- Covers the electronics in a spraying drone's nose and carries its radar, cameras and lamps.
- Datum: centre plane X 0, ground Z 0, frame origin Y 0; the nose points to -Y. Millimetres.
- Tray inside: M3 threads at Y -484 and -452, Z 442, near X +/-185.
- Radar mast: 0.5 kg, seat at Y -482, Z 561, tipped 23 degrees forward; three M3 screws on a 22 mm radius.
- Stereo cameras: 12 mm, at X +/-48, Y -534, Z 486, looking 24 degrees down.
- Lamps: X +/-160, Y -503, Z 467; two M3 screws 7 mm either side.
- Vent grilles on both flanks at Y -452, Z 551.
- Keep clear of the front arm hinges at X +/-225, Y -353, whose tops are near Z 527, and of the tank's front at Y -330.
- Landing: three times the weight.
- Sun, spray, washing.
- 20,000 a year.

The cameras decide how this shell is moulded. They need a chin that faces 24 degrees downward, which would be trapped in a mould that opens straight up. Drawn 28 degrees forward of upright, the same chin has 4 degrees of draft, and needs no slide.

ASA keeps its colour and toughness in sunlight. The wall is 2.5 mm throughout. A low, broad deck covers the electronics, and a narrower hump rises from it to the radar's seat. Its flat facets give each unit a true face. An oval collar surrounds the mast's foot. The front of its base reaches out over the steeper facet ahead of the seat, which has fallen 2.2 mm below the seat's face there. A base that started only 0.8 mm below that face would overhang the facet by nearly 3 mm, over a width of about 30 mm, and lock the shell in its mould. The collar's base therefore starts 2.4 mm below the seat's face, and runs into the facet.

The lower edge steps up to Z 529 over the hinges, and the rear edge stops 5 mm ahead of the tank. The holes for screws, leads, cameras and vents lie at many angles, so they are drilled in a jig after moulding.

The part in build123d (millimetres):

```python
"""Nose shell."""

import math
from collections import namedtuple
from functools import cache
from build123d import *

Bore = namedtuple("Bore", "at along d depth tap", defaults=[False])
X = Vector(1, 0, 0)
Z = Vector(0, 0, 1)
SIDES = (1, -1)
CLEAR = {2.9: 3.3, 3: 3.4, 3.5: 4, 4: 4.5, 5: 5.5, 6: 6.6, 8: 8.4}
WALL = 2.5
NOSE_R = 8
NOSE_SIDE, NOSE_FRONT = (184, -503, 480, -5, -1.5), (0, -504, 480, -90, -2)
NOSE_CREST, NOSE_FLANK, NOSE_CHIN = (0, -334, 624, -90, 67), (52, -440, 579, -12, 38), (0, -546, 512, -90, -24)
NOSE_OPEN = [(0, -240, 0, 90, 0), (0, 0, 330, 0, -90)]
NOSE_DECK = [NOSE_SIDE, NOSE_FRONT, (0, -505, 510, -90, 72), (170, -420, 538, -16, 38), *NOSE_OPEN]
NOSE_HUMP = [NOSE_CREST, NOSE_FLANK, (0, -546, 520, -90, 40), NOSE_CHIN, (60, -546, 512, -48, -17), (110, 0, 0, -2, 0), (0, -250, 0, 90, 0), (0, 0, 340, 0, -90)]
NOSE_HEM = [(-600, 430), (-440, 430), (-432, 505), (-405, 529), (-326, 529), (-300, 572), (-300, 700)]  # y, z of the lower edge, over the front hinges
NOSE_BACK = [(120, -335), (220, -245)]  # x, y of the edge that follows the tank
NOSE_SCREWS = [(-484, 442), (-452, 442)]  # y, z on each side
RADAR_Y = -482
MAST_SCREW_R = 22
LAMP_X = 160
LAMP_Z = 467
LAMP_SCREW = 7
LAMP_LEAD = 9
STEREO_X, STEREO_Z, STEREO_D = 48, 486, 12
VENT_Y, VENT_Z, VENT_HOLES, VENT_RISE = -452, 551, (-17, 0, 17), 26


def at_x(x):
    """The sketch plane with coordinates y, z."""
    return Plane.YZ.offset(x)


def at_z(z):
    return Plane.XY.offset(z)


def polar(r, angle):
    return r * math.cos(math.radians(angle)), r * math.sin(math.radians(angle))


def spot(frame, *point):
    """A point of that frame, in the frame's parent."""
    return (frame * Pos(*point)).position


def way(frame, direction):
    return spot(frame, direction) - frame.position


def outline(corners, on=Plane.XY):
    """A sketch through corners (u, v) or (u, v, radius)."""
    points, arcs, ends = [Vector(c[0], c[1]) for c in corners], [], []
    for k, (here, corner) in enumerate(zip(points, corners)):
        r = corner[2] if len(corner) > 2 else 0
        back, ahead = (points[k - 1] - here).normalized(), (points[(k + 1) % len(points)] - here).normalized()
        half = math.radians(back.get_angle(ahead)) / 2
        ends.append((here + back * (r / math.tan(half)), here + ahead * (r / math.tan(half))))
        if r:
            arcs.append(Edge.make_three_point_arc(ends[k][0], here + (back + ahead).normalized() * (r / math.sin(half) - r), ends[k][1]))
    lines = [Edge.make_line(a[1], b[0]) for a, b in zip(ends, ends[1:] + ends[:1])]
    return on * Face(Wire(lines + arcs))


def pad(sketches, reach, draft=0, mode=Mode.ADD):
    """Extrudes sketches along the vector reach, narrowing by the draft."""
    faces = [f if f.normal_at().dot(reach) > 0 else -f for f in (sketches if isinstance(sketches, list) else [sketches])]
    return extrude(faces, reach.length, taper=draft, mode=mode)


def prism(sketches, reach, draft=0):
    """An extrusion that is a tool body only."""
    return pad(sketches, reach, draft, Mode.PRIVATE)


def drill(bores):
    """Through holes; a tapped one stands at its major diameter."""
    add([Solid.make_cylinder(b.d / 2, b.depth, Plane(Vector(b.at), z_dir=b.along)) for b in bores], mode=Mode.SUBTRACT)


def faceted(facets, radius, inset=0):
    """A convex body with rounded edges, symmetric in x. A facet is a point on it, and the heading (from +x toward +y) and rise of its normal."""
    block = Solid.make_box(3000, 3000, 3000, Plane((-1500, -1500, -1500)))
    for x, y, z, heading, rise in facets:
        level, up = polar(1, rise)
        across, along = polar(level, heading)
        for side in SIDES if abs(across) > 1e-6 else (1,):
            normal = Vector(side * across, along, up)
            block = block.split(Plane(Vector(side * x, y, z) - normal * radius, z_dir=normal), Keep.BOTTOM)
    return block.offset_3d([], radius - inset)


def on_facet(facet, x=None, y=None, z=None, side=1):
    """The place on a facet that has two given coordinates: z is its normal, and x lies level."""
    level, up = polar(1, facet[4])
    normal, given = (*polar(level, facet[3]), up), (x, y, z)
    off = sum(n * (g - f) for n, g, f in zip(normal, given, facet) if g is not None)
    x, y, z = (f - off / n if g is None else g for n, g, f in zip(normal, given, facet))
    normal = Vector(side * normal[0], *normal[1:])
    return Plane((side * x, y, z), x_dir=Z.cross(normal), z_dir=normal).location


def normal_bore(place, d):
    return Bore(place.position, way(place, -Z), d, WALL + 0.1)


MAST_SEAT, MAST_COLLAR = on_facet(NOSE_CREST, x=0, y=RADAR_Y), (43, 46.8)
MAST_SCREWS = [MAST_SEAT * Pos(*polar(MAST_SCREW_R, a)) for a in (30, 150, 270)]
LAMP_SEATS = [on_facet(NOSE_FRONT, x=side * LAMP_X, z=LAMP_Z) for side in SIDES]
STEREO_SEATS = [on_facet(NOSE_CHIN, x=side * STEREO_X, z=STEREO_Z) for side in SIDES]
VENT_SEATS = [on_facet(NOSE_FLANK, y=VENT_Y, z=VENT_Z, side=side) * Rot(0, 0, side * VENT_RISE) for side in SIDES]
SKIRT_SEATS = [on_facet(NOSE_SIDE, y=y, z=z, side=side) for side in SIDES for y, z in NOSE_SCREWS]
NOSE_BORES = ([normal_bore(p, CLEAR[3]) for p in (*MAST_SCREWS, *SKIRT_SEATS)] + [normal_bore(p, STEREO_D) for p in STEREO_SEATS] + [Bore(spot(MAST_SEAT, 0, 0, 5), way(MAST_SEAT, -Z), STEREO_D, 8)]
              + [normal_bore(p * Pos(side * LAMP_SCREW, 0), CLEAR[3]) for p in LAMP_SEATS for side in SIDES] + [normal_bore(p * Pos(0, LAMP_LEAD), 5) for p in LAMP_SEATS]
              + [normal_bore(p * Pos(u, 0), STEREO_D) for p in VENT_SEATS for u in VENT_HOLES])


def nose_body(inset=0):
    return faceted(NOSE_DECK, NOSE_R, inset) + faceted(NOSE_HUMP, NOSE_R, inset)


def nose_openings():
    hem = prism(outline(NOSE_HEM + [(100, 700), (100, 100), (-900, 100), (-900, NOSE_HEM[0][1])], at_x(-400)), X * 800)
    return [hem, prism(outline(NOSE_BACK + [(220, 100), (-220, 100)] + [(-x, y) for x, y in reversed(NOSE_BACK)], at_z(300)), Z * 600)]


@cache
def make_nose_shell(machined=True):
    with BuildPart() as shell:
        add(nose_body())
        for mode, ends in ((Mode.ADD, ((5, -2.4), (1.6, 1.5))), (Mode.SUBTRACT, ((0, 0), (0.5, 2)))):  # the collar's base runs into the steeper facet ahead of the seat
            loft([MAST_SEAT * Pos(0, -2.2, z) * Face(Wire(Edge.make_ellipse(*(half + out for half in MAST_COLLAR)))) for out, z in ends], mode=mode)
        add([nose_body(WALL), *nose_openings()], mode=Mode.SUBTRACT)
        if machined:
            drill(NOSE_BORES)
    return shell.part


result = make_nose_shell()
```
